A loader's upright ram needs a bar down one side that both guides it and takes its drive. 120 a year.

Measure across from the ram's centre line. The ram has a flat seat with a locating shoulder at 45 mm, and a slot for M8 nuts centred at 62 mm. Guide rollers turn on axes at 104 mm, with their mid-plane 12 mm above the seat. Their 90-degree groove is 8 mm wide at 23 mm from the axis, and its root is at 22 mm. The drive pinion has module 2, 20 degrees and 30 teeth. Its axis is at 17 mm, and its teeth cover 4 to 29 mm above the seat.

The roller rows are 432 mm apart and the ram travels 600 mm; the bar must run at least 40 mm past a roller at each end. Ram and end plates together are 1,120 mm long, which is the limit.

Loads are 2.2 kN along the teeth and 1.2 kN from one roller. Chips get everywhere, but it is oiled.

Shoulder and rollers fix the width: 81 - 45 = 36 mm. A 24 mm thickness puts the V edge's middle at 12 mm, on the rollers' mid-plane. The edge ends in an 8 mm flat, 1 mm clear of the groove's root.

The teeth are cut in the inner edge, and their tips bear on the ram's shoulder, so the same surface locates both guide and drive. 20 mm of tooth meets the pinion, which gives a root stress of about 2,200 / (20 x 2 x 0.48) = 115 MPa.

The length is 178 tooth pitches, 1,118 mm. That covers 432 + 600 mm of rolling with over 40 mm spare at each end, and stays inside 1,120 mm.

C45 flat bar is milled and toothed, then hardened against chips and rolling contact, and ground. Nine M8 screws, 20 pitches apart, sit in counterbores 9 mm deep, so their heads stay below the face.

The model, in CadQuery:

```python
"""Z rack. It lies along x, which is upright on the ram, with its seat on z = 0 and its tooth tips on y = 0, 45 mm from the ram's centre line."""

import math
import cadquery as cq

CLEAR = {8: 9}
MODULE, PRESSURE_ANGLE, BACKLASH = 2, 20, 0.04  # backlash of each member
TOOTH = math.pi * MODULE
RAIL_W, RAIL_HOLE, RAIL_STEP = 36, 17, 20
RAIL_T, RAIL_LAND, RAIL_GAP, RAIL_SEAT = 24, 8, 0.2, (14, 9)
PITCHES, SCREWS, FIRST = 178, 9, 9  # a length of V guideway, measured in tooth pitches

rail_screws = [((FIRST + k * RAIL_STEP) * TOOTH, RAIL_HOLE) for k in range(SCREWS)]

slope, lean = (RAIL_T - RAIL_LAND) / 2, math.tan(math.radians(PRESSURE_ANGLE))
bar = (
    cq.Workplane("YZ", origin=(RAIL_GAP / 2, 0, 0))
    .polyline([(0, 0), (RAIL_W - slope, 0), (RAIL_W, slope), (RAIL_W, RAIL_T - slope), (RAIL_W - slope, RAIL_T), (0, RAIL_T)])
    .close()
    .extrude(PITCHES * TOOTH - RAIL_GAP)
)
bar = (
    bar.copyWorkplane(cq.Workplane("XY", origin=(0, 0, RAIL_T)))
    .pushPoints(rail_screws)
    .cboreHole(CLEAR[8], *RAIL_SEAT)
)

wide, narrow = (TOOTH / 4 + BACKLASH / 2 + depth * MODULE * lean for depth in (1, -1.25))
space = (
    cq.Workplane("XY")
    .polyline([(-wide, 0), (wide, 0), (narrow, 2.25 * MODULE), (-narrow, 2.25 * MODULE)])
    .close()
    .extrude(RAIL_T)
    .val()
)
spaces = (
    cq.Workplane("XY")
    .pushPoints([(k * TOOTH, 0) for k in range(PITCHES + 1)])
    .eachpoint(lambda loc: space.moved(loc), useLocalCoordinates=True)
)

result = bar.cut(spaces)
```
